Twenty-four of these per machine, 2,400 a year: the pin that turns the impeller of a small culture vessel.

It hangs from a 4 mm thick aluminium plate with a 2.02 mm through hole, whose lead-in is 2.62 mm wide at the underside. The plate's underside is the datum; depths are measured downward from it. The plate circles at 1.5 mm radius about the impeller's axis, up to 2,000 rpm. From 4 to 12 mm depth the pin passes a fixed hole of 6 mm, centred on that axis. The impeller's open well is 5.6 mm wide, from 12.45 to 19.45 mm depth, with one thin vane, 0.6 mm thick and gabled: its ridge lies 0.2 mm below the rim, and its full edge starts 1.2 mm below the rim. The pin must push this vane.

The plate is lowered by hand with the impellers at any angle, so a pin may come down on a vane. Design for 3.3 N sideways at 15 mm depth. Damp air, alcohol.

The pin has to be thin enough to circle in the well, yet stiff over a long reach. A 1.5 mm needle sweeps 1.5 + 0.75 = 2.25 mm from the axis; the well's radius is 2.8 and the fixed hole's 3.

It ends at 18.5 mm depth, almost 1 mm above the well's floor. The last 2 mm taper to a 0.4 mm tip, which is to slide off a vane instead of standing on it. A flat tip could stand on a ridge that it meets within 0.2 mm of its middle, so its edge is rounded to a 0.25 mm radius. That leaves a flat of 0.02 mm, where a 0.2 mm radius would leave 0.1 mm. At a friction of 0.2 the tip can still stick on a ridge within 0.01 + 0.25 x 0.2 = 0.06 mm of its middle. The plate then stands nearly 6 mm high, and must be lifted and lowered again a little further round its circle. The full diameter still overlaps the vane's edge by nearly 3 mm.

A 3 mm collar, 1.5 mm thick, rests against the plate and sets the depth. Bending is worst just below it: 3.3 N x 13.5 mm / 0.33 mm³ = 135 MPa, which 303 stainless bears as a steady load. But the push goes round with the plate, so this stress reverses at every turn. With only the 0.1 mm radius that a tool leaves in a sharp corner, it would peak at about 2 x 135 = 270 MPa, above the 240 MPa or so that 303 endures for good. The corner under the collar therefore has a radius of 0.3 mm, which lowers the peak to about 1.45 x 135 = 196 MPa. A jammed impeller that takes much more would bend the pin.

The 2 mm shank is 3.8 mm long, just below flush, and is bonded in its hole. The needle is turned in short lengths close to the collet, as it would whip if turned in one.

The part in CadQuery (millimetres):

```python
"""Stirrer pin."""

import cadquery as cq


class Span:
    """A box given by its six faces."""

    def __init__(self, x0, x1, y0, y1, z0, z1):
        self.x0, self.x1, self.y0, self.y1, self.z0, self.z1 = x0, x1, y0, y1, z0, z1
        self.xm, self.ym, self.zm = (x0 + x1) / 2, (y0 + y1) / 2, (z0 + z1) / 2
        self.dx, self.dy, self.dz = x1 - x0, y1 - y0, z1 - z0


ROWS_X = 260.5
CRANK = 1.5
DRIVE_PLATE = Span(100 + CRANK, 200 + CRANK, -55, 55, 209, 215)
STIRRER = Span(183 + CRANK, ROWS_X + 31 + CRANK, -60, 60, DRIVE_PLATE.z1, DRIVE_PLATE.z1 + 4)
STIRRER_PIN_D, PIN_COLLAR, NEEDLE_D, NEEDLE_L, NEEDLE_POINT = 2, (3, 1.5), 1.5, 18.5, 2


def turned(profile):
    """Revolves corners (r, z) about the z axis; a corner's third number is its radius."""
    points = [c[:2] for c in profile]
    section = cq.Sketch().polygon([*points, points[0]])
    for u, v, r in (c for c in profile if len(c) > 2):
        section = section.vertices(cq.selectors.NearestToPointSelector((u, v, 0))).fillet(r).reset()
    return cq.Workplane("XZ").placeSketch(section).revolve(360, (0, 0, 0), (0, 1, 0))


PIN_TOP = STIRRER.dz - 0.2
TIP_R, ROOT_R = 0.25, 0.3  # the tip slides off a vane's ridge; the root under the collar bears a push that reverses at every turn
NEEDLE_PROFILE = [(0.2, -NEEDLE_L, TIP_R), (NEEDLE_D / 2, NEEDLE_POINT - NEEDLE_L), (NEEDLE_D / 2, -PIN_COLLAR[1], ROOT_R), (PIN_COLLAR[0] / 2, -PIN_COLLAR[1])]
SHANK_PROFILE = [(PIN_COLLAR[0] / 2, 0), (STIRRER_PIN_D / 2, 0), (STIRRER_PIN_D / 2, PIN_TOP - 0.3), (STIRRER_PIN_D / 2 - 0.3, PIN_TOP)]

result = turned([(0, -NEEDLE_L), *NEEDLE_PROFILE, *SHANK_PROFILE, (0, PIN_TOP)])
```
